The tension of a robot's track belt is set by sliding the idler's fixed axle along a slot in a 6 mm side plate. This part secures the axle's outer end there and takes the push of the adjusting screw.

Requirements:
- Slot 12.3 mm wide. The axle's 12 mm end stops 0.5 mm below the plate's outer face; a 17 mm shoulder bears on the inner face.
- The axle's end is tapped M6, 14 mm deep.
- The adjusting screw is M6. It lies parallel to the plate, 7 mm above its outer face, and points at the axle's centre line.
- It pushes with about 390 N at peak drive, plus half the belt's preload.
- The axle must stay free to move when loosened.
- Wash water and grit; 400 pieces a year.

The axle ends 0.5 mm below the plate's face, so a cap drawn against it by an M6 screw clamps the plate between itself and the axle's shoulder. The cap is 18 mm across with 0.5 mm chamfers, so it bears on more than 2 mm of plate on each side of the 12.3 mm slot.

The adjusting screw meets its side between 4 and 10 mm above the plate, so the cap is 13 mm high and offers a full face there. A counterbore 11 mm wide and 6 deep sinks the screw's head flush. The 7 mm left below the head lets an M6 x 20 screw reach 12.5 mm into the axle.

A round cap needs no alignment when it is refitted. It is drilled, counterbored and parted from bright 303 bar, then faced. Stainless keeps the contact with the adjusting screw free of rust, so the tension can still be changed after years of washing.

The part in OpenSCAD (millimetres):

```openscad
// Axle cap. Clamps the outer end of the idler axle in its slot; the push screw bears on it.

$fn = 96;

LEAD = 0.5;  // lead-in chamfer on shafts and bores
CLEAR = 6.6;  // ISO 273 medium hole for M6
CAP_D = 18;
CAP_H = 13;
CAP_SEAT = 7;
CAP_SEAT_R = 5.5;

// Half the section, to revolve about z
rotate_extrude()
    polygon([
        // outside, going up
        [CAP_D / 2 - LEAD, 0],
        [CAP_D / 2, LEAD],
        [CAP_D / 2, CAP_H - LEAD],
        [CAP_D / 2 - LEAD, CAP_H],
        // bore, going down
        [CAP_SEAT_R, CAP_H],
        [CAP_SEAT_R, CAP_SEAT],
        [CLEAR / 2, CAP_SEAT],
        [CLEAR / 2, 0]
    ]);
```
